Design the rear half of a small camera head that tilts in a quadcopter's nose. Datum: the crossing of the tilt and roll axes; x to the aircraft's left, y backward, z up.

The front half ends at y = 1.5 with a rim of 24.4 x 30.6 mm, centred on x = 2.5, from z = -17.2 to 13.4. Its corners are rounded by about 5 mm above and 3 mm below. A circuit board, 0.8 mm thick, lies on the seam and reaches to 1.35 mm from the outline at the sides; it must be held firmly. The front half has two bores for 1.6 mm tapping screws, 6 mm long, at (-5.8, 8.4) and (11, -3) in x and z.

A plug stands 2.4 mm off the board's back, and a 1.1 mm cable must twist freely behind it. While tilting, nothing may pass 20 mm from the tilt axis.

It carries no load but its screws. Outdoor use, dry. Build 20,000 a year.

With no load to carry, the shell needs a clean surface and true shape more than strength. PC-ABS gives both, injection moulded with walls of 1.15 mm. As the flanks lean in, they stand 1.23 mm inside the outline at the board's back, which leaves 0.12 mm beside the board.

The shell is 8.5 mm deep, which gives the plug and the twisting cable their room. Its flanks lean in and round off toward the back. The lower rear edge comes closest to the limit, at about 18.3 mm from the tilt axis, so 1.7 mm remain.

Two posts, about 6 mm across, run from the back wall to the board. They press it against the front half, so the same two screws close the head and clamp the board. The screw heads sink into wells in the posts, on a floor 1.15 mm thick. A 6 mm screw then has about 4 mm left for the front half.

Wells and outside are formed by one mould half and the cavity by the other, so no slides are needed.

CAD program (CadQuery, mm):

```python
"""Head back shell."""

import cadquery as cq

DRAFT = 1.0
CLEAR = 1.8
HEAD_ROOM = 3.5
HEAD_X, HEAD_HALF, HEAD_Z = 2.5, 12.2, (-17.2, 13.4)
HEAD_SEAM_Y = 1.5
HEAD_BACK_Y = 10
HEAD_BACK_DRAW = [(0.35, 1.2), (0.35, 1.2), (1, 1.4)]
HEAD_SCREWS = [(HEAD_X - 8.3, 8.4), (HEAD_X + 8.5, -3)]
HEAD_WALL = 1.15
HEAD_BOARD_T = 0.8


def head_outline(y, inset=0, top=0, side=0, bottom=0, r=3.6):
    """The head's section at y, drawn in by top, side and bottom."""
    x0, x1 = HEAD_X - HEAD_HALF + side + inset, HEAD_X + HEAD_HALF - side - inset
    z0, z1 = HEAD_Z[0] + bottom + inset, HEAD_Z[1] - top - inset
    low, high = r - 0.8 - inset, r + 1.4 - inset
    return (
        cq.Workplane("XZ", origin=(0, y, 0))
        .moveTo(x0, z0 + low)
        .bezier([(x0, z0), (x0 + low, z0)], includeCurrent=True)
        .lineTo(x1 - low, z0)
        .bezier([(x1, z0), (x1, z0 + low)], includeCurrent=True)
        .lineTo(x1, z1 - high)
        .bezier([(x1, z1), (x1 - high, z1)], includeCurrent=True)
        .lineTo(x0 + high, z1)
        .bezier([(x0, z1), (x0, z1 - high)], includeCurrent=True)
        .close()
        .val()
    )


def head_dome(rim, face, draw, wall):
    """A shell's body from its rim to its face: the flanks lean in, then round off into the face."""
    rings = []
    for share, rounding in ((0, 0), (0.25, 0), (0.5, 0.01), (0.7, 0.06), (0.85, 0.2), (0.95, 0.52), (1, 1)):
        drawn = [lean * share + max(edge - wall * 0.5, 0) * rounding for lean, edge in draw]
        rings.append(head_outline(rim + (face - rim) * share, wall, *drawn))
    return cq.Workplane(obj=cq.Solid.makeLoft(rings))


def head_back_body(wall=0):
    return head_dome(HEAD_SEAM_Y - wall, HEAD_BACK_Y - wall, HEAD_BACK_DRAW, wall)


def screw_pegs(d, y0, y1):
    """A boss or a hole at each screw, d across at y0, that narrows toward y1."""
    return (
        cq.Workplane("XZ", origin=(0, y0, 0))
        .pushPoints(HEAD_SCREWS)
        .circle(d / 2)
        .extrude(y0 - y1, taper=DRAFT)
    )


HEAD_SCREW_Y = HEAD_SEAM_Y + HEAD_BOARD_T + HEAD_WALL

bosses = screw_pegs(6.2, HEAD_BACK_Y, HEAD_SEAM_Y + HEAD_BOARD_T)
wells = screw_pegs(HEAD_ROOM + 0.25, HEAD_BACK_Y + 1, HEAD_SCREW_Y)
holes = (
    cq.Workplane("XZ", origin=(0, HEAD_BACK_Y, 0))
    .pushPoints(HEAD_SCREWS)
    .circle(CLEAR / 2)
    .extrude(HEAD_BACK_Y - HEAD_SEAM_Y)
)

result = (
    head_back_body()
    .cut(head_back_body(HEAD_WALL).cut(bosses))
    .cut(wells)
    .cut(holes)
)
```
